Job: cover the coiled cable where a robot's arm leaves the torso, and finish the hole in the shell.

Datum: the shell's outer face, z = 0, outward positive, on the shoulder's axis.
- The shell is 2.5 thick, with a hole of 105.3.
- Behind it, a tray wall of 101 inside and 105 outside ends at z = −2.5.
- The cable is flat, 3 × 6, and stands on edge from z = −5.5 to +0.5. Its turns move between radius 26.5 and 48.5 and mustn't climb out.
- The arm's root is 84 across. It begins at z = 1, runs outward through the opening and turns 150° each way.

There is no load but knocks and rubbing cable. Spray and dust outside. 120 a year; left and right are alike.

The cable may only move in its own plane, so the collar carries on the roof that the arm's root makes. Its underside lies at z = 1, 0.5 mm above the cable's edge. The opening is 88, which leaves 2 mm round the turning arm. The cable is 3 thick and can't slip out through that gap.

A spigot of 105 fits the shell's hole and reaches down to the tray's wall. Its inside is 101, like the tray's, so the cable meets no step. A rim of 108 covers the edge of the hole, and the collar stands 8 mm proud with a rounded outer edge.

Powder-printed PA12 is light and tough enough for knocks, and needs no mould for 120 a year. The nylon is black throughout, so scratches don't show as they would in paint. It is glued to the shell, which leaves the cable's room free of screws.

The model, in CadQuery:

```python
"""Shoulder collar. The arm's cable lies coiled under it."""

import cadquery as cq

LEAD_IN = 0.4
SHELL = 2.5
COLLAR, COLLAR_BORE, COLLAR_ROOM, COLLAR_HEIGHT = 108, 88, 101, 8


def turned(profile):
    """Revolves a profile of (diameter, z) about z."""
    return cq.Workplane("XZ").polyline([(d / 2, z) for d, z in profile]).close().revolve(360, (0, 0, 0), (0, 1, 0))


result = (
    turned([(COLLAR_ROOM, -SHELL), (COLLAR_ROOM + 4, -SHELL), (COLLAR_ROOM + 4, 0), (COLLAR, 0), (COLLAR - 3, COLLAR_HEIGHT), (COLLAR_BORE, COLLAR_HEIGHT),
            (COLLAR_BORE, 1), (COLLAR_ROOM, 1)])
    .faces(">Z").edges(cq.selectors.RadiusNthSelector(-1)).fillet(3)
    .faces("<Z").edges(cq.selectors.RadiusNthSelector(-1)).chamfer(LEAD_IN)
)
```
